A sampling valve's nose needs a cover that keeps dirt out and backs up the valve's seal. Datum: the nose's end face; "down" is towards the valve.

The nose is M16 x 2 male. Its thread ends at a neck 10.8 mm down, and from 12.3 mm down it's plain, 16 mm across. An 11 mm insert stands 3.5 mm above the datum, and a rubber disc, 13 mm across and 2 mm thick, must be pressed on it by 20% and stay in the cover when that comes off. A retaining ring, 18.5 mm across, begins 13.5 mm down; don't touch it. Above the datum there's 15 mm of room.

On top, in the centre, a chain tab turns on a pressed-in rivet with a 2.5 mm shank, 3.8 mm long. The tab must lie clear of the top's edge, so that a chain link can hang through it.

People turn it with oily fingers, at about 1 Nm, and it mustn't shake loose on a gearbox. It may be knocked with 200 N. 2,000 a year.

Rubber alone makes a poor stop: the squeeze would depend on the hand, and the thread would have little preload. So a shoulder in the cap lands on the nose's end face. The roof lies 5.1 mm above it, which leaves 1.6 mm for the 2 mm disc, exactly 20%. At 1 Nm the thread pulls with about 1 / (0.2 x 0.016) = 310 N against shaking, and the rubber takes part of that.

The disc snaps past an 11.5 mm recess into a 14 mm undercut and stays there. A 16.4 mm relief lets the threading tool run out before the shoulder.

I turn it from 19 mm free-cutting steel, with 1.5 mm of wall outside the thread, and blacken it. A 0.8 mm diamond knurl gives oily fingers a hold. The mouth ends 0.3 mm short of the retaining ring. On top, a 6 mm boss lifts the tab by 1 mm. The rivet's hole is blind, 4.5 mm deep, with 1.9 mm of roof left under it, so no dirt gets in.

The model, in FreeCAD:

```python
"""Dust cap. z = 0 is its mouth, 13.2 mm below the nose's end face; +z points away from the valve."""

import FreeCAD as App
import Part
from FreeCAD import Vector

SQUEEZE = 0.2  # share by which seals are squeezed
NOSE_D = 16  # M16 x 2 test coupling for the sampling adapter
NOSE_L = 15.5
WELL_DEPTH = 16
INSERT_L = 19.5
CAP_D = 19
CAP_L = 23.7
CAP_GAP = 2.3
CAP_CHAMFER = 1.5
CAP_RIM_R = 0.6
BOSS_D = 6
BOSS_H = 1
MOUTH_D = 16.4
MOUTH_H = 1.4
CAP_RELIEF = 2.65
RECESS_D = 11.5
DISC_T = 2
UNDERCUT_D = 14
RIVET_D = 2.5
RIVET_HOLE = 4.5
CAP_SHOULDER = NOSE_L - CAP_GAP
CAP_DEPTH = CAP_SHOULDER + INSERT_L - WELL_DEPTH + DISC_T * (1 - SQUEEZE)

# A diamond knurl is rolled in from the band at the mouth to the top chamfer; it is drawn plain
cap = Part.makeCylinder(CAP_D / 2, CAP_L)
cap = cap.makeChamfer(CAP_CHAMFER, [e for e in cap.Edges if e.CenterOfMass.z > CAP_L - 0.01])
cap = cap.makeFillet(CAP_RIM_R, [e for e in cap.Edges if e.CenterOfMass.z < 0.01])
cap = cap.fuse(Part.makeCylinder(BOSS_D / 2, BOSS_H, Vector(0, 0, CAP_L)))

# The shoulder behind the thread's relief lands on the nose, and sets the seal's squeeze
cap = cap.cut(Part.makeCylinder(RECESS_D / 2, CAP_DEPTH))
cap = cap.cut(Part.makeCylinder(NOSE_D / 2, CAP_SHOULDER))
cap = cap.cut(Part.makeCylinder(MOUTH_D / 2, MOUTH_H))
cap = cap.cut(Part.makeCylinder(MOUTH_D / 2, CAP_RELIEF, Vector(0, 0, CAP_SHOULDER - CAP_RELIEF)))

# The undercut keeps the seal in the cap
cap = cap.cut(Part.makeCylinder(UNDERCUT_D / 2, DISC_T, Vector(0, 0, CAP_DEPTH - DISC_T)))

cap = cap.cut(Part.makeCylinder(RIVET_D / 2, RIVET_HOLE, Vector(0, 0, CAP_L + BOSS_H - RIVET_HOLE)))

result = cap.removeSplitter()
Part.show(result)
```
